- Task: holds an insulating board that carries two current brushes against a slowly turning ring.
- Datum: the ring's axis, and the face of a steel plate square to it.
- Plate: two M6 threads 26 mm apart, 106 mm from the axis. The plate ends 115 mm from the axis.
- Board: 56 mm wide, 10 mm thick. Its face toward the axis lies 83 mm from it, and it starts 35 mm from the plate. Two 6.6 mm holes, 26 mm apart, lie 53 mm from the plate; their screws enter from the side away from the axis.
- A live brass block sits on the board's axis side, from 85 mm outward. Keep 10 mm of air to it.
- Load: the brushes push away from the axis with 50 N, 120 mm from the plate.
- Conductive brush dust.
- 40 pieces yearly.

A plate face and a board square to it call for an angle. It is laser-cut from 6 mm S235 and folded once. The thickness lets the board's M6 screws thread straight into the leg, with no nuts in a cramped place.

The leg stands on the axis side of the board, so the brush force presses the board's screws into tension and the leg into slight bending. The weakest section is the foot across its two screw holes: 50 N × 117 mm / 257 mm³ = 23 MPa.

The leg is 68 mm high. That leaves 15 mm of metal from the threads' centres to its end, and 17 mm of air to the live block. The foot is 38 mm deep and ends level with the plate's edge. Its two 6.6 mm holes stay clear of the bend.

The part in OpenSCAD (millimetres):

```openscad
// Brush bracket. Its foot lies against the plate's face at z = 0, and z runs away from the plate; the ring's axis stands at x = 0, y = 96.

$fn = 96;
eps = 0.01;

CLEAR_6 = 6.6;
BEAM_H = 80;
BACK = -BEAM_H / 2;
BACK_T = 10;
REAR = BACK - BACK_T;
HOLDER_W = 56;
HOLDER_Y = -83;
INSULATOR_SCREW_Z = -103;
BRACKET_T = 6;
BRACKET_FOOT = 38;
BRACKET_H = 68;
BRACKET_SCREWS = 26;
BRACKET_SCREW_Y = -106;
BRACKET_Y = HOLDER_Y + BRACKET_T - BRACKET_FOOT / 2;

function arc(centre, r, start, end, steps = $fn / 4) =
    [for (i = [0:steps])
        let (a = start + (end - start) * i / steps)
        centre + r * [cos(a), sin(a)]];

// Sheet on z = 0 with a wall folded up at +y, inside radius t.
module folded(width, foot, t, depth) {
    edge = foot / 2;
    bend = [edge - 2 * t, 2 * t];
    rotate([90, 0, 90])
        linear_extrude(width, center = true)
            polygon(concat(
                [[-edge, 0]],
                arc(bend, 2 * t, -90, 0),
                [[edge, depth], [edge - t, depth]],
                arc(bend, t, 0, -90),
                [[-edge, t]]
            ));
}

difference() {
    folded(HOLDER_W, BRACKET_FOOT, BRACKET_T, BRACKET_H);
    for (side = [-1, 1]) {
        translate([side * BRACKET_SCREWS / 2, BRACKET_SCREW_Y - BRACKET_Y, -eps])
            cylinder(d = CLEAR_6, h = BRACKET_T + 2 * eps);
        // M6
        translate([side * BRACKET_SCREWS / 2, BRACKET_FOOT / 2 + eps, REAR - INSULATOR_SCREW_Z])
            rotate([90, 0, 0])
                cylinder(d = 6, h = BRACKET_T + 2 * eps);
    }
}
```
